A pressure-washer pump uses two of these, 40,000 a year: one shuts the end of a brass water gallery that reaches 190 bar, and the other is the oil drain in a die-cast aluminium cover. Both ports have a machined face at least 15 mm across, an 11 mm counterbore 2.2 mm deep for an 8 x 1.5 mm O-ring, and below it an M10 x 1 thread that ends 14.5 mm under the face. The drain is opened by hand with a common spanner at oil changes.

The gallery sets the load: 19 MPa on the 11 mm counterbore is 1.8 kN. One plug strong enough for that also serves the drain. I turn it from brass bar, which doesn't rust in water, and mill the hexagon.

The M10 x 1 shank is 12.5 mm long and stops 2 mm short of the thread's end, so the flange always seats first. Above the thread an 8.6 mm neck leaves a 1.2 mm gap in the counterbore, which squeezes the 1.5 mm O-ring by a fifth. The flange, 13.5 mm across and 1.2 mm thick, closes that groove and stays inside the 15 mm face. The hexagon is 10 mm across flats, and the whole head stands only 5 mm high.

CAD program (FreeCAD, mm):

```python
"""Plug."""

from math import cos, radians, sin
import FreeCAD as App
import Part
from FreeCAD import Vector

RELIEF = 2.2  # thread reliefs, which also hold the O-rings of the ports
PLUG = (10, 12.5, 13.5, 1.2, 10, 5)


def flats(piece, across, z0, z1):
    """Cuts a hexagon on a round piece."""
    r = across / 2 / cos(radians(30))
    corners = [Vector(r * cos(radians(a)), r * sin(radians(a)), z0) for a in range(0, 360, 60)]
    hexagon = Part.Face(Part.makePolygon(corners + corners[:1])).extrude(Vector(0, 0, z1 - z0))
    waste = Part.makeCylinder(across, z1 - z0, Vector(0, 0, z0)).cut(hexagon)
    return piece.cut(waste).removeSplitter()


def threaded_end(d, length):
    """Corners of a fine thread that hangs under z = 0, with its relief."""
    return [(d / 2 - 0.7, -length), (d / 2, 0.7 - length), (d / 2, -RELIEF), (d / 2 - 0.7, -RELIEF), (d / 2 - 0.7, 0)]


def cap(thread, length, flange, flange_t, across, height):
    corner = across * 0.565
    profile = [
        (0, -length), *threaded_end(thread, length),
        (flange / 2, 0), (flange / 2, flange_t - 0.5), (flange / 2 - 0.5, flange_t), (corner, flange_t),
        (corner, height - 0.8), (across / 2 - 0.2, height), (0, height),
    ]
    points = [Vector(x, 0, z) for x, z in profile]
    face = Part.Face(Part.makePolygon(points + points[:1]))
    # start the turn at the middle of a flat, so that the seam misses the corners
    face.rotate(Vector(0, 0, 0), Vector(0, 0, 1), 30)
    piece = face.revolve(Vector(0, 0, 0), Vector(0, 0, 1), 360)
    return flats(piece, across, flange_t, height)


result = cap(*PLUG)
Part.show(result)
```
